A humanoid's arm hangs on this piece: it leads from the drive that lifts the arm sideways to the plate that carries the rest of the arm. Origin: centre of the drive's output face, which looks forward.

- Output: pilot 46 mm, six M4 on a 34 mm circle starting 30° from vertical, a 3 mm dowel 18.5 above centre. The drive's fixed ring stands 2 mm behind the face. A cable hole of 14 mm stays open in the middle.
- Arm plate: its front face lies 12.5 ahead, 60 wide, from 28 to 52.5 below centre. M4 threads at ±23, 47.75 below, and ±10, 33 below. Two 5 mm dowels stand 6 mm out of it at ±24, 39.5 below.
- A light cover is screwed on from the front by two M4 at ±23, 33 below.
- Peak torque 64 N m, sideways, fore and aft, or in twist about the vertical, from the drive that turns the upper arm.
- Four a year, indoors.

Two parallel faces, 12.5 mm apart, have to be joined stiffly. I mill one piece from 7075-T6: an 8 mm plate against the arm plate, with a 52 mm boss reaching back to the output. A separate spacer would add a joint in the torque's path.

The boss has a 1.5 mm deep recess for the pilot. The output's screw heads sink deep into it, so ordinary M4 × 12 screws serve although the metal is 20.5 mm thick there.

Fore-and-aft torque bends the plate flat. Its weakest section crosses the upper row of screw holes, where 43 mm of the width is left in the back half of the thickness and 37 mm in the front half. There 64 N m gives about 156 MPa, a third of what 7075 bears. The same torque in twist about the vertical gives about 92 MPa in shear, with only 37 mm of width counted all through; that too is a third of what 7075 bears.

Sideways torque goes through the two dowels, not through friction under the screws. They are 48 mm apart, so each carries 64 / 0.048 = 1.3 kN, or 68 MPa in shear. Their holes are reamed to 5.03 mm, so the plate slides on. The arm's four screw heads are sunk, and the cover's threads go right through.

CAD program (build123d, mm):

```python
"""Shoulder link. The origin lies 14 mm behind the centre of the drive's output face; forward is -y, up is +z."""

import math
from typing import NamedTuple
from build123d import *

H7 = 0.02  # middle of the tolerance of a bored seat for a bought ring
LEAD_IN = 0.3
PILOT = 1.5
PLATE = 8
FLANGE = PLATE + PILOT  # a plate that sits on a drive's output
PITCH = {2.5: 0.45, 3: 0.5, 4: 0.7, 5: 0.8, 6: 1, 8: 1.25}
CLEARANCE = {2.5: 2.9, 2.9: 3.4, 3: 3.4, 4: 4.5, 5: 5.5, 6: 6.6, 8: 9}
CAP_HEAD = {2.5: 4.5, 2.9: 5.5, 3: 5.5, 4: 7, 5: 8.5, 6: 10, 8: 13}
CAP, BUTTON, SUNK, TAPPING = "ISO4762", "ISO7380", "ISO10642", "TAPPING"  # machine screws and plain nuts go on with medium threadlocker


class Gear(NamedTuple):
    """A flat strain-wave set on its crossed-roller output bearing."""

    size: int
    ring: float  # outside of bearing and circular spline
    circle: float  # of the twelve screws through both
    screw: float
    head: float  # where their heads bear
    nose: float  # the output's pilot
    out_circle: float
    out_screw: float
    out_count: int
    bearing: float  # length of the bearing
    cup: float  # length of the flexspline
    spline: float  # width of the teeth
    pitch: float  # pitch diameter
    flex_circle: float
    flex_bore: float  # centres the flexspline on the output
    wave_bore: float  # centres the wave generator on its shaft
    wave_circle: float  # of its four M3

    @property
    def back(self):
        return self.bearing + self.cup

    @property
    def flange(self):
        """Diameter, front and back of the shaft's flange that carries the wave generator."""
        return self.wave_circle + 9, self.back - 0.5 - WAVE_FLANGE, self.back - 0.5


G20 = Gear(20, 70, 62, 3, 5.4, 46, 34, 4, 6, 14, 14, 6, 51, 24, 16, 20, 26)
WAVE_FLANGE = 3
OUTPUT_GRIP = 5
DOWEL_D = 3
PIN_D = 5
PIN_SLIDE = 5.03  # stock oversize reamer: a dowel is pressed into one piece and slides into the other
CABLE_HOLE = 14
ARM_ROLL_OUT = -14
ARM_YAW_OUT = -51
LINK_FRONT, LINK_R = -26.5, 30
HEEL_TOP = -28
Y = Vector(0, 1, 0)
Z = Vector(0, 0, 1)


def aim(point, way, x_dir=None):
    """A place at the point whose z looks along the way."""
    return Plane(origin=point, x_dir=x_dir, z_dir=way).location


def spoke(radius, angle, z=0):
    return Vector(radius * math.cos(math.radians(angle)), radius * math.sin(math.radians(angle)), z)


def outline(points, radius=0, plane=Plane.XY):
    with BuildSketch(plane) as sketch:
        Polygon(*(points if turning(points) > 0 else points[::-1]), align=None)
        if radius:
            fillet(sketch.vertices(), radius)
    return sketch.sketch


def turning(points):
    return sum(a[0] * b[1] - a[1] * b[0] for a, b in zip(points, [*points[1:], points[0]]))


def half_section(*corners, edge=LEAD_IN):
    """The section of a turned piece from (diameter, z) corners, with every square outside edge chamfered."""
    points, broken = [Vector(d / 2, z) for d, z in corners], []
    sense = turning(corners)
    for before, point, after in zip([points[-1], *points], points, [*points[1:], points[0]]):
        a, b = point - before, after - point
        if edge and point.X and abs(a.dot(b)) < 1e-9 and a.cross(b).Z * sense > 0 and min(a.length, b.length) > 2.2 * edge:
            broken += [point - a.normalized() * edge, point + b.normalized() * edge]
        else:
            broken.append(point)
    return outline([(p.X, p.Y) for p in broken], plane=Plane.XZ)


def spun(*corners, edge=0):
    with BuildPart() as tool:
        revolve(half_section(*corners, edge=edge), Axis.Z)
    return tool.part


def cut(tool, *places):
    add([place * tool for place in places], mode=Mode.SUBTRACT)


def bore(d, z0, z1, *places, lead=0):
    """A round hole from z0 to z1 along each place's z; lead chamfers its mouth, at z0."""
    mouth = [(d + 2 * lead, z0), (d, z0 + math.copysign(lead, z1 - z0))] if lead else [(d, z0)]
    cut(spun((0, z0), *mouth, (d, z1), (0, z1)), *(places or [Pos()]))


def rod(d, z0, z1, *places):
    return [place * Solid.make_cylinder(d / 2, abs(z1 - z0), Plane.XY.offset(min(z0, z1))) for place in places or [Pos()]]


def front_plane(y):
    """Sketch in (x, z); extrudes forward, toward -y."""
    return Plane.XZ.offset(-y)


class Bolts(NamedTuple):
    """Like screws. A spot lies under a head, with z away from the tip; the thread takes hold after the grip; sink is the counterbore."""

    kind: str
    d: float
    length: float
    grip: float
    spots: list
    sink: float = 0

    @property
    def name(self):
        label = {CAP: "Cap screw M", BUTTON: "Button screw M", SUNK: "Countersunk screw M", TAPPING: "Tapping screw "}[self.kind]
        return f"{label}{self.d:g}x{self.length:g}"

    @property
    def well(self):
        return math.ceil(2 * (1.9 * self.d if self.kind == BUTTON else CAP_HEAD[self.d]) + 1) / 2

    def at(self, *places):
        return self._replace(spots=[place * spot for place in places for spot in self.spots])


def bolts(kind, d, length, grip, way, points, sink=0):
    return Bolts(kind, d, length, grip, [aim(point, way) for point in points], sink)


def bolt_circle(kind, d, length, grip, way, circle, z, angles, sink=0):
    return bolts(kind, d, length, grip, way, [spoke(circle / 2, angle, z) for angle in angles], sink)


def round_the_clock(count, start=0):
    return [start + k * 360 / count for k in range(count)]


def holes(*sets):
    """Clearance holes, with their counterbores or countersinks."""
    for b in sets:
        clear = CLEARANCE[b.d]
        if b.kind == SUNK:
            head = [(0, 0), (2.24 * b.d + 0.2, 0), (clear, (clear - 2.24 * b.d - 0.2) / 2)]
        else:
            head = [(0, b.sink), (b.well, b.sink), (b.well, 0), (clear, 0)] if b.sink else [(0, 0), (clear, 0)]
        cut(spun(*head, (clear, -b.grip), (0, -b.grip)), *b.spots)


def threads(*sets, through=0):
    """Tapped holes, five pitches deeper than their screws reach, or through so much; pilot holes for tapping screws."""
    for b in sets:
        d, spare = (2.3, 1.5) if b.kind == TAPPING else (b.d, 5 * PITCH[b.d])
        bore(d, -b.grip, -b.grip - through if through else -b.length - spare, *b.spots)


def output_bolts(gear):
    return bolt_circle(CAP, gear.out_screw, 12, OUTPUT_GRIP, -Z, gear.out_circle, -OUTPUT_GRIP, round_the_clock(gear.out_count, 180 / gear.out_count))


def dowel_spot(gear):
    return Pos(gear.nose / 2 - 4.5, 0, 0)


def output_seat(place, gear=G20, thick=FLANGE, screws=None):
    """Pilot recess, cable hole, dowel hole and screw holes for a drive's output."""
    bore(gear.nose + H7, PILOT, 0, place, lead=LEAD_IN)
    bore(CABLE_HOLE, 0, PILOT - thick, place)
    bore(DOWEL_D, 0, PILOT - thick, place * dowel_spot(gear))
    holes((screws or output_bolts(gear)._replace(sink=thick - PILOT - OUTPUT_GRIP)).at(place))


def pin_holes(places, depth=PLATE):
    """Reamed holes for dowels whose middles lie at those places: a sliding fit through a plate on their +z side, or, with a negative depth, a blind press fit behind it."""
    bore(PIN_SLIDE if depth > 0 else PIN_D, 0, depth, *places)


ARM_ROLL_OUTPUT = aim((0, ARM_ROLL_OUT, 0), Y, Z)
LINK_BOLTS = bolts(CAP, 4, 12, 3.5, -Y, [(x, LINK_FRONT - 3.5, ARM_YAW_OUT - PILOT + FLANGE / 2) for x in (-23, 23)], sink=5)
HEEL_BOLTS = bolts(CAP, 4, 10, 4, -Y, [(x, LINK_FRONT - 4, HEEL_TOP - 5) for x in (-10, 10)], sink=5)
LINK_PINS = [aim((x, LINK_FRONT, -39.5), -Y) for x in (-24, 24)]  # carry the sideways torque from this piece to the arm plate
SKIRT_BOLTS = bolts(CAP, 4, 10, 3, -Y, [(x, LINK_FRONT - PLATE - 3, -33) for x in (-23, 23)], sink=100)

thick = ARM_ROLL_OUT + PILOT - LINK_FRONT + PLATE
with BuildPart() as link:
    with BuildSketch(front_plane(LINK_FRONT)):
        Circle(LINK_R)
        Rectangle(2 * LINK_R, PILOT - ARM_YAW_OUT, align=(Align.CENTER, Align.MAX))
    extrude(amount=PLATE)
    add(rod(G20.nose + 6, PILOT, LINK_FRONT - ARM_ROLL_OUT, ARM_ROLL_OUTPUT))
    output_seat(ARM_ROLL_OUTPUT, thick=thick)
    holes(LINK_BOLTS, HEEL_BOLTS)
    pin_holes(LINK_PINS)
    threads(SKIRT_BOLTS, through=PLATE)

result = link.part
```
